- Splits the flow from a spray tank to two pumps, and lets the user see air, dirt or leftover liquid.
- Datum: the middle, where four ports meet at right angles in one plane: tank, two opposed pumps and, opposite the tank, a sight cap.
- Each neighbour enters its port with a 25 mm round spigot that ends 30.6 mm from the datum. A 20 x 2 mm O-ring seals on its end and needs about a fifth of squeeze.
- On three spigots a wire ring bears on the port's end, 38 mm out; on the cap, a shoulder does.
- Union nuts, M36 x 2 inside, pull each joint together from 26.5 to 40 mm out.
- Flow: 16 L/min in, 8 to each pump.
- Each pump, 0.4 kg, hangs about 90 mm out; landings reach 3 g.
- Pesticides, 40 °C. 2,000 a year.

The user must see inside, so the whole cross is clear copolyester and not just a window. It is injection moulded with a slide in each port, and the four M36 x 2 threads are turned afterwards.

All four ports are alike. A flat seat 29 mm from the middle leaves 1.6 mm for the 2 mm O-ring, which gives the fifth of squeeze. The socket for the spigot opens from 25.2 mm at the seat to 25.5 mm at the mouth, so the slide draws out and the spigot enters easily.

Inside, the passages are 18 to 19 mm wide, so 16 L/min moves at about 1 m/s. The arms are 25 mm outside, which leaves at least 3 mm of wall, and they widen to the 36 mm threaded heads over a cone. About 4 mm of wall remains between thread and socket.

A pump in a 3 g landing bends its arm with 12 N x 90 mm, only about 1 MPa.

The part in build123d (millimetres):

```python
"""Sump cross."""

import math
from build123d import *

CUT = Mode.SUBTRACT
X, Y, Z = Vector(1, 0, 0), Vector(0, 1, 0), Vector(0, 0, 1)


def sin(angle):
    return math.sin(math.radians(angle))


def tan(angle):
    return math.tan(math.radians(angle))


def spot(place, *point):
    """Where a point of a placed piece lies."""
    return (place * Pos(*point)).position


def way(place, direction):
    return spot(place, *direction) - place.position


def aim(at, direction):
    """The place whose z axis stands at a point and looks in a direction."""
    return Plane(Vector(at), z_dir=Vector(direction)).location


def outline(*corners):
    """A closed sketch through corners (u, v) or (u, v, radius)."""
    if sum(a[0] * b[1] - a[1] * b[0] for a, b in zip(corners, corners[1:] + corners[:1])) < 0:
        corners = corners[::-1]
    points, runs = [Vector(c[0], c[1]) for c in corners], []
    for k, corner in enumerate(corners):
        here = points[k]
        if len(corner) == 2 or not corner[2]:
            runs.append([here])
            continue
        back, on = (points[k - 1] - here).normalized(), (points[(k + 1) % len(points)] - here).normalized()
        half, radius = back.get_angle(on) / 2, corner[2]
        runs.append([here + back * (radius / tan(half)), here + (back + on).normalized() * (radius / sin(half) - radius), here + on * (radius / tan(half))])
    edges = []
    for run, following in zip(runs, runs[1:] + runs[:1]):
        if len(run) == 3:
            edges.append(Edge.make_three_point_arc(*run))
        if (run[-1] - following[0]).length > 1e-6:
            edges.append(Edge.make_line(run[-1], following[0]))
    return Face(Wire(edges))


def turned(*profile, at=Location(), mode=Mode.ADD):
    """Revolves corners (radius, z) about the z axis of a place."""
    revolve(at * (Plane.XZ * outline(*profile)), Axis(at.position, way(at, Z)), mode=mode)


PORT_D = 36
PORT_FACE = 38
PORT_SEAT = 29
PORT_BORE = 19
SPIGOT_D = 25
CROSS_PORTS = [aim((0, 0, 0), direction) for direction in (X, -X, Y, -Y)]

with BuildPart() as cross:
    for port in CROSS_PORTS:
        turned((0, 0), (12.5, 0), (12.5, PORT_SEAT - 7), (PORT_D / 2, PORT_SEAT - 2), (PORT_D / 2, PORT_FACE), (0, PORT_FACE), at=port)
    for port in CROSS_PORTS:
        turned((0, 0), (PORT_BORE / 2 - 0.4, 0), (PORT_BORE / 2, PORT_SEAT), (SPIGOT_D / 2 + 0.1, PORT_SEAT), (SPIGOT_D / 2 + 0.25, PORT_FACE), (0, PORT_FACE), at=port, mode=CUT)

result = cross.part
```
